Rows of upright fins cradle loose parts on a moving robot. They should give way to a part's shape and keep it from sliding when the robot brakes.

Needed: 66 a year, easy to replace by hand.

Heights are from the deck:
- Each fin stands on a floor at 2 mm, in two facing grooves 2.2 mm wide. The groove bottoms are 65.6 mm apart.
- The walls behind the grooves have slots from 14 to 25 mm high, open to the outside, where the walls are 68 mm apart. The fin must hold there without glue or screws.
- The walls end at 28 mm, and the fin should stay below.
- Parts are up to 50 mm across and 0.9 kg, lie along the row and touch several fins. They carry cutting oil.

Cutting oil points to nitrile rubber. A 2 mm sheet fits the 2.2 mm grooves, and at 66 flat pieces laser cutting needs no die.

The fin is 65.4 mm wide, 0.1 mm clear of each groove's bottom, and stands from 2 to 27 mm high. A barb at each end sticks out 0.8 mm. Its lower side slopes, so the fin slides down past the wall; its square top at 24.8 mm then catches under the slot's edge at 25. The barbs stay 0.5 mm inside the walls' outer faces.

The top is scooped with a 42 mm radius, 60 mm wide and 12.6 mm deep. A 50 mm part drops in and centres itself, and 12.4 mm of rubber remains below the lowest point to bend under it.

The part in CadQuery (millimetres):

```python
"""Holder fin. Soft, so that it yields to a part and keeps it from sliding; its y is the height above the deck."""

import math
import cadquery as cq

HOLDER_W = 68
HOLDER_H = 28
HOLDER_WALL = 2.4
FIN_T = 2
FIN_TAB_Z = (14, 25)
HOLDER_FLOOR = 2

FIN_REACH = (HOLDER_W - HOLDER_WALL) / 2  # to the floor of a groove

edge, (low, high), top = FIN_REACH - 0.1, FIN_TAB_Z, HOLDER_H - 1
half = [(edge, HOLDER_FLOOR), (edge, low + 0.5), (edge + 0.8, low + 3), (edge + 0.8, high - 0.2), (edge, high - 0.2), (edge, top), (edge - 2.7, top)]
sag = 42 - math.sqrt(42**2 - (edge - 2.7) ** 2)

result = (
    cq.Workplane("XY")
    .polyline(half)
    .threePointArc((0, top - sag), (2.7 - edge, top))
    .polyline([(-x, y) for x, y in half[-2::-1]], includeCurrent=True)
    .close()
    .extrude(FIN_T)
)
```
